This part joins a drone's arm to its rotor motor and carries the speed controller and covers, in spray and dust. From the rotor axis at the height of the arm's axis, x outboard and z up: the arm, a 40 mm carbon tube carrying leads and a hose, ends at x = -32 and has a 5.1 mm hole in its top at x = -41. The motor's base stands at z = 26 on four M5 screws, on a 48 mm circle at 45°, that reach 8 mm down; cooling air rises between them at radius 20 to 27, and an 18 mm washer turns in the middle. M3 screws hold the controller below z = 0 at x = 26, y = ±26, and a bumper at x = 61.5, z = 4; 2.9 mm tapping screws join the covers through this part on a 111 mm circle at 45°. The covers leave a 48 mm bore round the tube. Lift is 177 N, torque 8 N m; 12,000 are needed a year.

So many faces at different heights, 12,000 times a year, suit a die casting in A380. One slide forms the tube's socket; the motor's face is then milled and the socket bored to 40.1 mm.

The socket grips 54 mm of tube. Lift acts 59 mm from the middle of that grip: 177 N x 59 mm = 10.4 N m. A slit with an M4 pinch screw closes the socket on the carbon, and an M5 screw enters the tube's hole, so the arm can't turn or pull out if the clamp slackens. Its 46.5 mm outside passes the covers' 48 mm bore.

A hood 62 mm across, with 3 mm walls, leads up to the motor. Its 4 mm roof has four air openings and a central hole of about 23 mm for the turning washer. Bosses deepen the roof to 9 mm for the M5 threads. Four thin ears reach out to the covers' screws.

The model, in CadQuery:

```python
"""Motor mount."""

import math
import cadquery as cq


def tan(degrees):
    return math.tan(math.radians(degrees))


def polar(radius, degrees):
    return radius * math.cos(math.radians(degrees)), radius * math.sin(math.radians(degrees))


def circle_of(diameter, count, start=45):
    return [polar(diameter / 2, start + k * 360 / count) for k in range(count)]


DRAFT, CAST_DRAFT = 1, 2
WALL = 2  # moulded covers
CLEAR = {2.5: 2.9, 3: 3.4, 4: 4.5, 5: 5.5, 6: 6.6}  # ISO 273 medium clearance holes
SOCKET_OD, SOCKET_BORE, SOCKET_WAY, SOCKET_LEAD = 46.5, 40.1, 34, 0.6
SLIT, LUG_X, LUG_Y, LUG_Z, PINCH_Z, PIN_SEAT = 3.4, 13, 10, -32, -27, 26
POD_MOUTH, POD_FLOOR, POD_CLAMP = -86, -32, -41
POD_R = 61.5
POD_UPPER = [(POD_R, 0), (60.9, 21)]
POD_SCREWS = circle_of(111, 4)
BUMPER_LUG = 8
HOOD_D, HOOD_TOP, HOOD_WALL, EAR_T, EAR_W = 62, 26, 3, 3.5, 9
MOTOR_SCREWS = circle_of(48, 4)
ESC_SCREWS = [(26, 26), (26, -26)]


def turned(profile):
    """A solid of revolution about z through the corners (radius, z)."""
    return cq.Workplane("XZ").polyline(profile).close().revolve(360, (0, 0, 0), (0, 1, 0))


def turned_along_x(profile):
    """A solid of revolution about x through the corners (x, radius)."""
    return cq.Workplane("XY").polyline(profile).close().revolve(360, (0, 0, 0), (1, 0, 0))


def peg(diameter, root, tip, draft=DRAFT):
    """A round boss or core pin along z that narrows from root to tip."""
    return turned([(0, root), (diameter / 2, root), (diameter / 2 - abs(tip - root) * tan(draft), tip), (0, tip)])


def slab(x0, x1, width, root, tip, draft, radius=0):
    """An oblong drawn out along z from root to tip, narrowing by its draft."""
    by = abs(tip - root) * tan(draft)
    base = cq.Sketch().rect(x1 - x0, width)
    end = cq.Sketch().rect(x1 - x0 - 2 * by, width - 2 * by)
    if radius:
        base = base.vertices().fillet(radius)
        end = end.vertices().fillet(radius - by)
    return (
        cq.Workplane("XY", origin=((x0 + x1) / 2, 0, root))
        .placeSketch(base, end.moved(cq.Location(cq.Vector(0, 0, tip - root))))
        .loft(ruled=True)
    )


def placed(body, points):
    """A copy of the body at each point."""
    return cq.Workplane("XY").pushPoints(points).eachpoint(lambda loc: body.val().moved(loc))


def socket_outside(mouth, root, clamp):
    """A socket's tube with the lugs of its pinch screw below and the boss of its pin screw above."""
    return (
        cq.Workplane("YZ", origin=(mouth, 0, 0)).circle(SOCKET_OD / 2).extrude(root - mouth)
        .union(slab(clamp - LUG_X / 2, clamp + LUG_X / 2, 2 * LUG_Y, LUG_Z, -18, -1.5, 1.5))
        .union(peg(10.5, PIN_SEAT, 19, -3).translate((clamp, 0, 0)))
    )


def socket_core(mouth, floor, root):
    """What the die's slide leaves: the cable way and the bore with its stock."""
    r = SOCKET_BORE / 2 - 0.4
    return turned_along_x([
        (mouth, 0), (mouth, r), (floor - 0.4, r - (floor - mouth) * tan(DRAFT)), (floor - 0.4, SOCKET_WAY / 2),
        (root, SOCKET_WAY / 2 - (root - floor) * tan(DRAFT)), (root, 0),
    ])


def socket_slit(mouth, end):
    return slab(mouth - 2, end, SLIT, -14, LUG_Z - 1, -CAST_DRAFT)


def socket_bore(mouth, floor):
    """The bore with its lead-in."""
    r = SOCKET_BORE / 2
    return turned_along_x([(mouth, 0), (mouth, r + SOCKET_LEAD), (mouth + SOCKET_LEAD, r), (floor, r), (floor, 0)])


def mount_casting():
    room = turned([
        (0, -34),
        (HOOD_D / 2 - HOOD_WALL + 34 * tan(CAST_DRAFT), -34),
        (HOOD_D / 2 - HOOD_WALL - 22 * tan(CAST_DRAFT), HOOD_TOP - 4),
        (0, HOOD_TOP - 4),
    ]).cut(placed(peg(10.5, HOOD_TOP - 4, HOOD_TOP - 9, 3), MOTOR_SCREWS))

    mount = (
        slab(20, POD_R + 2, BUMPER_LUG, 0, BUMPER_LUG, CAST_DRAFT)
        .intersect(turned([(0, 0), *POD_UPPER, (0, POD_UPPER[-1][1])]))
        .union(peg(HOOD_D, 0, HOOD_TOP, CAST_DRAFT))
        .union(socket_outside(POD_MOUTH, -10, POD_CLAMP))
    )
    ear = slab(20, POD_R - WALL - 0.8, EAR_W, 0, EAR_T, 3, 2)
    for angle in (45, 135, 225, 315):
        mount = mount.union(ear.rotate((0, 0, 0), (0, 0, 1), angle))
    mount = (
        mount.union(placed(peg(7.5, 0, 6, 3), ESC_SCREWS))
        .cut(room)
        .cut(socket_core(POD_MOUTH, POD_FLOOR, -16))
        .cut(socket_slit(POD_MOUTH, -20))
        .cut(peg(24, HOOD_TOP - 5, HOOD_TOP + 1, 4))
    )
    # the cooling air's way up into the stator carrier
    vent = slab(19.6, 26.6, 17, HOOD_TOP - 5, HOOD_TOP + 1, 4, 3)
    for angle in (0, 90, 180, 270):
        mount = mount.cut(vent.rotate((0, 0, 0), (0, 0, 1), angle))
    return mount


mount = mount_casting().cut(socket_bore(POD_MOUTH, POD_FLOOR))

# the pinch screw's holes and the pin screw's thread
pinch = cq.Workplane("XZ", origin=(POD_CLAMP, 0, PINCH_Z))
mount = (
    mount.cut(pinch.circle(CLEAR[4] / 2).extrude(-(LUG_Y + 2)))
    .cut(cq.Workplane("XZ", origin=(POD_CLAMP, 0, PINCH_Z)).circle(4 / 2).extrude(LUG_Y + 2))
    .cut(cq.Workplane("XY", origin=(POD_CLAMP, 0, 18)).circle(5 / 2).extrude(PIN_SEAT - 18))
)

for places, d, low, high in (
    (MOTOR_SCREWS, 5, HOOD_TOP - 9, HOOD_TOP),
    (ESC_SCREWS, 3, 0, 6),
    (POD_SCREWS, CLEAR[3], 0, EAR_T),
):
    mount = mount.cut(
        cq.Workplane("XY", origin=(0, 0, low)).pushPoints(places).circle(d / 2).extrude(high - low)
    )

for d, depth in ((3, 9), (2.5, 11)):
    mount = mount.cut(
        cq.Workplane("YZ", origin=(POD_R - depth, 0, BUMPER_LUG / 2)).circle(d / 2).extrude(depth)
    )

result = mount
```
